Two folding blades need a carrier at the back of a pusher motor. At 8,300 rpm each blade pulls outward with about 640 N.

Take the carrier's middle, on the shaft axis, as datum. The blades turn on 3 mm screws, 22 mm out on either side and square to the shaft. Each root is 8 mm wide, with a flat heel 4 mm from its pivot that must stop the blade when open. The heel's aft corner is rounded about the pivot, 4 mm in radius, so the blade can fold 90° aft. Moulding leaves a gate mark, up to 0.5 mm proud, in the middle of the heel.

The carrier fits over a 7.96 mm shank. It is clamped between a 20 mm driver ahead and a 30 mm spinner behind, which stand 10 mm apart. A 2 mm pin parallel to the shaft, 7 mm off the axis toward one pivot, takes the torque. Outdoor use, 1,000 a year.

A bar with a fork at each end does the job, milled from 6061-T6 flat, tumbled and anodised against weather. It is 54 mm long with round ends, 10 thick to fill the clamp gap and 15 wide.

Each fork is 8.2 mm wide, so the root turns freely, and leaves two cheeks of 3.4 mm. Across the pivot hole they offer 2 × 3.4 × 6.9 = 47 mm², so 640 N makes only 14 MPa.

The fork's floor is the blade's stop. It lies 17.9 mm from the axis, 0.1 mm short of the heel. A side cutter makes it square, because a rounded floor would let the heel ride up. A groove 4 mm wide and 0.8 deep down its middle clears the gate mark, and the heel stops on the lands beside it. The 8 mm bore is countersunk at the front to slip over the shank. The pin's hole has 0.1 mm of play.

The part in CadQuery (millimetres):

```python
"""Yoke. Its middle is the origin; the pivots lie along y."""

import cadquery as cq

PIN_D = 2
PIN_PLAY = 0.1
COLLET_D = 8
DRIVE_PIN_R = 7
YOKE_T = 10
YOKE_H = 15
PIVOT_X = 22
PIVOT_D = 3
ROOT_W, ROOT_R, ROOT_PLAY = 8, 4, 0.2  # 8 mm folding blade root with a 3 mm pin
FORK_FLOOR = PIVOT_X - ROOT_R - ROOT_PLAY / 2
GATE_RELIEF = (4, 0.8)  # a groove in each fork's floor clears the gate mark on the blade's heel, which stops on the lands beside it

yoke = (
    cq.Workplane("XZ")
    .slot2D(2 * PIVOT_X + YOKE_T, YOKE_T)
    .rarray(2 * PIVOT_X, 1, 2, 1)
    .circle((PIVOT_D + PIN_PLAY) / 2)
    .extrude(YOKE_H / 2, both=True)
)
forks = (
    cq.Workplane("XY")
    .rarray(2 * FORK_FLOOR + YOKE_T, 1, 2, 1)
    .box(YOKE_T, ROOT_W + ROOT_PLAY, YOKE_T)
)
grooves = (
    cq.Workplane("XY")
    .rarray(2 * FORK_FLOOR, 1, 2, 1)
    .box(2 * GATE_RELIEF[1], GATE_RELIEF[0], YOKE_T)
)
yoke = yoke.cut(forks).cut(grooves)
yoke = (
    yoke.faces("<Z")
    .workplane(origin=(0, 0, 0))
    .cskHole(COLLET_D, COLLET_D + 0.8, 90)
)
yoke = (
    yoke.faces(">Z")
    .workplane(origin=(DRIVE_PIN_R, 0, 0))
    .hole(PIN_D + PIN_PLAY)
)

result = yoke
```
